Sales want the front of our drone's camera to look like a glossy three-lens unit, though only one lens is real. This part is the dark front plate.

Datum: the centre of the recess it drops into, seen from the front, with z 0 at the recess's floor. The recess is 18.1 mm across and 1.4 mm deep. The real lens is 5.8 mm across, 3.7 mm above centre, and its front is at z 1.0. Light enters it through an opening 3.6 mm across in that front. It sees 120° and nothing may enter its view. Three metal rings, 0.3 mm thick, will be stuck on the plate: one 7.8 mm outside and 6.4 mm inside round the real lens, and two of 4.7 and 3.5 mm, each 4.2 mm to the side and 4.2 mm below centre.

It meets fingers and pouch fluff. 100,000 a year.

Acrylic has the gloss of glass at a moulded part's price, and scratches less than polycarbonate. Injection moulding in a polished cavity gives the surface without further work.

The plate is 18 mm across and 1.3 mm thick, so it lies 0.1 mm below the recess's rim and its edge is protected. The lens opening is 6 mm at the back and widens forward. The lens lies 0.3 mm below the plate's front, which keeps flat surfaces off it. Even with the ring on top, the edge stays outside a 60° half angle: from the rim of the lens's 3.6 mm opening, the ring's inner edge is 1.4 mm out and 0.6 mm up, which is 67° from the axis.

The two dummy lenses are blind: shallow dishes 0.3 mm deep with a small raised pip, just inside their rings. A small sunk window and a crescent at each side, 0.2 and 0.25 mm deep, finish the pattern. All are shallow and drafted, so they leave the mould with the plate.

CAD program (CadQuery, mm):

```python
"""Camera face. One true lens opening, two blind eyes, a blind window, and a crescent sunk at each side."""

import cadquery as cq

DRAFT = 1.0  # walls, degrees
PLAY = 0.2  # running fits between mouldings
FACE_R = 9
FACE_THICK = 1.3
LENS_Z = 3.7
EYE_AT = (4.2, -4.2)
EYE_RING = (4.7, 3.5)
FACE_NOTCH_X = 6.6
LENS_D = 5.8


def both_sides(half):
    """Corners or places of one half, followed by their mirror images in the other."""
    return [*half, *[(-p[0], *p[1:]) for p in reversed(half)]]


face = (
    cq.Workplane("XY")
    .circle(FACE_R)
    .extrude(FACE_THICK, taper=DRAFT)
    .moveTo(0, LENS_Z)
    .circle((LENS_D + PLAY) / 2)
    .cutBlind(FACE_THICK, taper=-DRAFT)
)

# eyes and crescents, sunk into the front
face = (
    face.copyWorkplane(cq.Workplane("XY", origin=(0, 0, FACE_THICK)))
    .pushPoints(both_sides([EYE_AT]))
    .circle((EYE_RING[1] - 0.2) / 2)
    .cutBlind(-0.3, taper=10)
    .pushPoints(both_sides([(FACE_NOTCH_X + 2 * FACE_R, 0)]))
    .circle(2 * FACE_R)
    .cutBlind(-0.25, taper=20)
)

# pupils
face = (
    face.copyWorkplane(cq.Workplane("XY", origin=(0, 0, FACE_THICK - 0.3)))
    .pushPoints(both_sides([EYE_AT]))
    .circle(1.6 / 2)
    .extrude(0.3, taper=20)
)

# blind window
outline = cq.Sketch().push([(0, -1.55)]).rect(3, 1.5).reset().vertices().fillet(0.2)
window = cq.Workplane("XY", origin=(0, 0, FACE_THICK)).placeSketch(outline).extrude(-0.2, taper=5)
face = face.cut(window)

result = face
```
